A box beam across the rear of a jaw crusher takes the thrust of its toggle. This part closes the box and passes thrust into the machine's side walls. Heights are square to the upper face of the beam's floor plate.

- Side walls: inner faces 1000 mm apart.
- It fits between the beam's front and back plates, 305 mm apart, which both rise to 235 mm.
- Two inner webs reach up to 165 mm, and it must lie above them.
- The thrust peaks at 1.83 MN, 250 times a minute, from the front plate toward the back plate and 125 mm up. That is nearer to this part than to the 50 mm floor plate, so allow it 70 %, or 1.28 MN.
- The box can't be reached from inside once this part is on.
- All neighbours are S355 plate, outdoors.
- Make 40 a year.

The thrust acts in the plane of this plate, so it works as a web in shear and hands half its load to each side wall. A flat rectangle is enough, flame cut from 60 mm S355 to 988 × 293 mm; its welds set that thickness, as the sums below show.

Its two ends carry the load, and they can be welded only from outside. In a 50 mm plate, bevels 40 mm deep from the upper face would leave a 10 mm land at the bottom. Counting only the groove, each end would have 305 × 40 = 12 200 mm². Half of 1.28 MN then gives 0.64 × 10⁶ / 12 200 = 52 MPa in shear. At 250 strokes a minute that is too much: a partly fused weld endures about 37 MPa in shear (IIW fatigue class 80, at 10⁸ cycles), so such ends would be some 40 % over. A small fillet on the surface would have far less section.

The plate rests on the webs at 165 mm. The front and back plates would stand 20 mm above a 50 mm plate, which gives a corner for a fillet weld along each long edge, left square as cut. That is too weak at the front, where all 1.28 MN comes in. The corner holds a fillet of 14 mm throat at most, and a flame-cut edge can't be trusted to bear, so the weld might see 1.28 × 10⁶ / (1000 × 14) = 91 MPa.

So the plate is 60 mm thick and bevelled right through at 45° on all four edges, for groove welds with 6 mm root gaps on backing strips that lie flush with the tops of the webs. The ends then carry 0.64 × 10⁶ / (305 × 60) = 35 MPa, below the 37 MPa above, and the front edge 1.28 × 10⁶ / (1000 × 60) = 21 MPa. Toward its ends the back edge passes on about as much shear as they do, so it gets the same weld. The upper face comes to 225 mm, still below the front and back plates' 235 mm.

I ask the beam's designer for the strips, 30 × 10 mm S355, tacked from above to the front and back plates and the side walls before this plate is welded. The webs need notches of that size in their upper corners, so that the long strips run unbroken.

The part in OpenSCAD (millimetres):

```openscad
// Beam top. z = 0 is its underside, 165 mm above the floor plate's upper face; y = 0 is the back plate's inner face.

$fn = 96;

INSIDE = 500;
PLATE_T = 40;
SKIM = 5;                   // milled off the seating faces after welding
ROOT_GAP = 6;               // on all four edges, for groove welds on backing strips
THRUST_X = -330;            // front plate's outer face, which takes the thrust
THRUST_T = 80 - SKIM;
BEAM_BACK = -750;
BEAM_TOP_T = 60;
BEAM_W = THRUST_X - THRUST_T - BEAM_BACK - PLATE_T;

// A rectangular plate, centred across its width, with all four edges bevelled right through at 45 degrees.
module bevelled_plate(height, thickness, width) {
    polyhedron(
        points = [
            [-width / 2, 0, 0],
            [width / 2, 0, 0],
            [width / 2, height, 0],
            [-width / 2, height, 0],
            [-width / 2 + thickness, thickness, thickness],
            [width / 2 - thickness, thickness, thickness],
            [width / 2 - thickness, height - thickness, thickness],
            [-width / 2 + thickness, height - thickness, thickness]
        ],
        faces = [
            [0, 1, 2, 3],
            [4, 5, 1, 0],
            [7, 6, 5, 4],
            [5, 6, 2, 1],
            [6, 7, 3, 2],
            [7, 4, 0, 3]
        ]
    );
}

translate([0, ROOT_GAP, 0])
    bevelled_plate(BEAM_W - 2 * ROOT_GAP, BEAM_TOP_T, 2 * (INSIDE - ROOT_GAP));
```
